Design the pin that locks a fish-shaped nose piece to the steel tube carrying it in a freshwater tank. Taking one flat seat on the nose piece as zero, the opposite seat is at 8.4 mm; both are 6.4 mm across. Between them a reamed 4 mm hole runs through 0.9 mm of brittle printed plastic on each side and through the tube, which is 6.35 mm across with 0.5 mm walls. The pin passes 0.33 N m about the tube's axis. It must stay in through constant beating, come out for repair, and never squeeze the plastic. Heads may stand up to 2 mm off their seats. Quantity: 10 a year.

Squeezing is the danger here, since an ordinary screw and nut would clamp two 0.9 mm plastic walls. So the pin's shank is 8.8 mm long, 0.4 mm more than the distance between the seats. It is tapped M2.5 from its end, and a short button-head screw tightens against the steel end face and stays clear of the plastic. So short a screw would shake loose in the beating: a drop of low-strength threadlocker keeps it in, and still lets it out for repair.

The shank is 3.98 mm, a close fit in the 4 mm hole. The torque loads each tube wall with about 56 N (0.33 N m over 5.85 mm), or 28 MPa on 0.5 x 3.98 mm, which is low for steel.

A head 5.5 mm across and 0.8 mm high fits its seat and hardly stands into the flow. A 2 mm hexagon socket holds the pin while the screw is turned, though the 2.05 mm bore leaves only its corners to grip. It is turned from 316 bar, for the water, with the socket broached.

CAD program (FreeCAD, mm):

```python
"""Cross pin. Carries the torque from nose piece to tube. Its screw seats on its end, and so crushes neither; z = 0 is under the head, and the shank runs to -z."""

import math

import FreeCAD as App
import Part
from FreeCAD import Vector

PIN_HOLE = 4
PIN_GRIP = 8.4
PIN_D, PIN_CHAMFER = PIN_HOLE - 0.02, 0.2
PIN_PROUD = 0.4  # past the nose piece's opposite seat, so that the screw never bears on the printed wall
PIN_LENGTH = PIN_GRIP + PIN_PROUD
PIN_HEAD_D, PIN_HEAD_HIGH = 5.5, 0.8
PIN_THREAD, PIN_PITCH, PIN_THREAD_DEEP = 2.5, 0.45, 5.5
PIN_BORE = PIN_THREAD - PIN_PITCH
PIN_KEY, PIN_KEY_DEEP = 2, 2.5

profile = Part.makePolygon([
    Vector(0, 0, -PIN_LENGTH),
    Vector(PIN_D / 2 - PIN_CHAMFER, 0, -PIN_LENGTH),
    Vector(PIN_D / 2, 0, -PIN_LENGTH + PIN_CHAMFER),
    Vector(PIN_D / 2, 0, 0),
    Vector(PIN_HEAD_D / 2, 0, 0),
    Vector(PIN_HEAD_D / 2, 0, PIN_HEAD_HIGH - PIN_CHAMFER),
    Vector(PIN_HEAD_D / 2 - PIN_CHAMFER, 0, PIN_HEAD_HIGH),
    Vector(0, 0, PIN_HEAD_HIGH),
    Vector(0, 0, -PIN_LENGTH),
])
pin = Part.Face(profile).revolve(Vector(0, 0, 0), Vector(0, 0, 1), 360)

bore = Part.makeCylinder(PIN_BORE / 2, PIN_LENGTH + PIN_HEAD_HIGH, Vector(0, 0, -PIN_LENGTH))
pin = pin.cut(bore)

thread = Part.makeCylinder(PIN_THREAD / 2, PIN_THREAD_DEEP, Vector(0, 0, -PIN_LENGTH))
pin = pin.cut(thread)

key_r = PIN_KEY / 2 / math.cos(math.pi / 6)
corners = [
    Vector(key_r * math.cos(i * math.pi / 3), key_r * math.sin(i * math.pi / 3), PIN_HEAD_HIGH)
    for i in range(6)
]
key = Part.Face(Part.makePolygon(corners + corners[:1])).extrude(Vector(0, 0, -PIN_KEY_DEEP))
pin = pin.cut(key)

result = pin.removeSplitter()
Part.show(result)
```
